A tube cage full of floats stands on a dredger's track frame. Its ends hang out beyond the last feet, and each end needs a slanting brace on both sides.

The brace runs from a round foot boss, 110 mm in diameter with its axis across the vehicle, up to a 70 mm horizontal rail that runs lengthwise. From the boss's centre, the meeting point on the rail's axis is 660 mm outward and 390 mm up. Both ends are welded.

The floats of one cage lift 40 kN over eight feet. Count double for an end foot, all of it on this brace: 10 kN at the rail, upward in the water and possibly downward on land. Wet, outdoors. Eight a year.

The brace rises at 30.6°, so 10 kN at the rail becomes 10 / sin 30.6° = 20 kN along it. It must take that both ways, and a round tube resists buckling equally in every direction.

A stock tube of 48.3 × 3.2 mm in S355 has 453 mm² and so sees 43 MPa. Between the welds it is under 700 mm long, about 43 times its radius of gyration, so buckling hardly counts. The wall is there for welding and rust as much as for load.

Centre to centre it measures 767 mm. The tube is sawn shorter and then notched at both ends: square across for the 110 mm boss, and at the slant for the 70 mm rail. The notches fit the round faces closely, so the weld runs all the way round and seals the tube.

The model, in build123d:

```python
"""Long strut. Drawn upright: z runs along the brace from the boss's centre to the rail's axis, and x points outward and down."""

from functools import cache
from math import hypot
from build123d import *

FOOT_Z = 1660
RAIL_D, RAIL_WALL, BRACE_D, BRACE_WALL = 70, 4, 48.3, 3.2
CAGE_X = 3060
CAGE_HALF = 520
LOW_Z = 2050
TOP_Z = 2830
CAGE_H = TOP_Z - LOW_Z
DECK_DIAGONAL_X = (1155, 1815)
STRUT_RUN = 450
LONG_STRUT_RUN = 660
BOSS_D = 110
PIPE_D = 219
JET_D = 114.3
JET_WALL = 6
JET_L = 190
Z = Vector(0, 0, 1)
ON_FLOOR = (Align.CENTER, Align.CENTER, Align.MIN)
STRUT_RISE = LOW_Z - FOOT_Z


def notched(run, rise, foot=False):
    """A brace between two rails, or from a foot boss to a rail: diameter, wall, sawn ends and notches as (place, axis, diameter)."""
    length = hypot(run, rise)
    rail = (rise / length, 0, run / length)
    return BRACE_D, BRACE_WALL, 40 if foot else 15, length - 15, [(0, (0, 1, 0), BOSS_D) if foot else (0, rail, RAIL_D), (length, rail, RAIL_D)]


NOTCHED = {"Post": notched(0, CAGE_H), "Cross tube": notched(0, 2 * CAGE_HALF), "Diagonal": notched(CAGE_H, CAGE_H),
           "Deck diagonal": notched(DECK_DIAGONAL_X[1] - DECK_DIAGONAL_X[0], 2 * CAGE_HALF),
           "Strut": notched(STRUT_RUN, STRUT_RISE, True), "Long strut": notched(LONG_STRUT_RUN, STRUT_RISE, True),
           "Inner rail": (RAIL_D, RAIL_WALL, 0, CAGE_X - 15, [(CAGE_X, (1, 0, 0), RAIL_D)]),
           "Jet branch": (JET_D, JET_WALL, 90, JET_L, [(0, (1, 0, 0), PIPE_D)])}


def bore(diameter, start, way, depth):
    with Locations(Plane(start, z_dir=way)):
        Cylinder(diameter / 2, depth, align=ON_FLOOR, mode=Mode.SUBTRACT)


@cache
def notched_tube(name):
    diameter, wall, start, end, notches = NOTCHED[name]
    with BuildPart() as tube:
        with BuildSketch(Plane.XY.offset(start)):
            Circle(diameter / 2)
            Circle(diameter / 2 - wall, mode=Mode.SUBTRACT)
        extrude(amount=end - start)
        for place, axis, size in notches:
            bore(size, Z * place - Vector(axis) * 150, axis, 300)
    return tube.part


result = notched_tube('Long strut')
```
